The first gear of a small servo's reduction, fixed on the motor's shaft. Datum: the motor's front face, z outwards along the shaft.

- Shaft: plain, 0.989 to 0.995 mm, ends at z = 3.0. It can be backed from behind during fitting.
- A motor nose, 4 mm in diameter, stands up to z = 0.8.
- Drives a 36-tooth wheel 4.5 times slower: module 0.3, 20°, profile shift −0.4, centre distance 6.6 mm, rim at z 2.0 to 2.7. The wheel is lowered into mesh from the shaft's free end.
- Room: a bore of 3.5 mm round the shaft, closed at z = 3.3.
- 6.3 mN m at stall, up to 19,500 rpm, greased.
- 50,000 a year.

A ratio of 4.5 to 36 teeth means 8 teeth. So few would be badly undercut, so the profile is shifted by +0.4, which thickens the roots; the wheel's −0.4 keeps the centre distance at 6.6 mm. The tips come to 3.24 mm, inside the 3.5 bore.

The tooth force is only 6.3 mN m / 1.2 mm = 5 N, so free-cutting brass is enough. It is turned, reamed and hobbed.

With no flat or key on the shaft, the pinion is pressed on. A 0.975 bore gives 0.014 to 0.020 mm of interference before the reamer's tolerance, and 0.46 mm of brass remains under the tooth roots. The wheel needs only 0.7 mm of tooth; the pinion is 1.8 long for grip, and spans z 1.2 to 3.0, clear of the nose. The tooth tips are chamfered at the free end, where the wheel slides in.

CAD program (CadQuery, mm):

```python
"""Motor pinion. Its origin lies in the end towards the motor, 1.2 mm in front of the motor's face."""

import math
import cadquery as cq

MODULE, TEETH, PRESSURE_ANGLE, SHIFT, BACKLASH = 0.3, 8, 20, 0.4, 0
TIP_D = MODULE * (TEETH + 2 + 2 * SHIFT)
ROOT_D = MODULE * (TEETH - 2.5 + 2 * SHIFT)

TOOTH_LEAD, TOOTH_LEAD_L = 0.12, 0.25  # chamfer on the end of a pinion that slides into mesh
MOTOR_PINION_L = 1.8
MOTOR_PINION_BORE = 0.975  # reamed; it grips the motor's shaft as H7/s6 would


def polar(r, angle):
    return r * math.cos(angle), r * math.sin(angle)


def tooth_outline():
    """Involute teeth with one on +x."""
    pressure = math.radians(PRESSURE_ANGLE)
    pitch_r = MODULE * TEETH / 2
    base, root, tip = pitch_r * math.cos(pressure), ROOT_D / 2, TIP_D / 2
    foot = max(base, root + 0.3 * MODULE)
    thickness = MODULE * (math.pi / 2 + 2 * SHIFT * math.tan(pressure)) - BACKLASH

    def half(r):
        roll = math.acos(min(base / r, 1))
        return thickness / (2 * pitch_r) + math.tan(pressure) - pressure - math.tan(roll) + roll

    step, middle = 2 * math.pi / TEETH, (foot + tip) / 2
    gap = step / 2 - half(foot)
    teeth = cq.Workplane("XY").moveTo(*polar(foot, -half(foot)))
    for at in (k * step for k in range(TEETH)):
        floor = [polar(root, at + step / 2 + side * gap * 0.3) for side in (-1, 1)]
        knees = [polar(root + (foot - root) * 0.3, at + step / 2 + side * gap * 0.82) for side in (-1, 1)]
        teeth = (
            teeth.threePointArc(polar(middle, at - half(middle)), polar(tip, at - half(tip)))
            .threePointArc(polar(tip, at), polar(tip, at + half(tip)))
            .threePointArc(polar(middle, at + half(middle)), polar(foot, at + half(foot)))
            .threePointArc(knees[0], floor[0])
            .threePointArc(polar(root, at + step / 2), floor[1])
            .threePointArc(knees[1], polar(foot, at + step - half(foot)))
        )
    return teeth.close()


tip = TIP_D / 2
lead = (
    cq.Workplane("XZ")
    .polyline(
        [
            (tip - TOOTH_LEAD, MOTOR_PINION_L),
            (tip + TOOTH_LEAD, MOTOR_PINION_L),
            (tip + TOOTH_LEAD, MOTOR_PINION_L - 2 * TOOTH_LEAD_L),
        ]
    )
    .close()
    .revolve(360, (0, 0, 0), (0, 1, 0))
)

result = (
    tooth_outline()
    .extrude(MOTOR_PINION_L)
    .cut(lead)
    .faces(">Z")
    .workplane(origin=(0, 0, MOTOR_PINION_L))
    .hole(MOTOR_PINION_BORE)
)
```
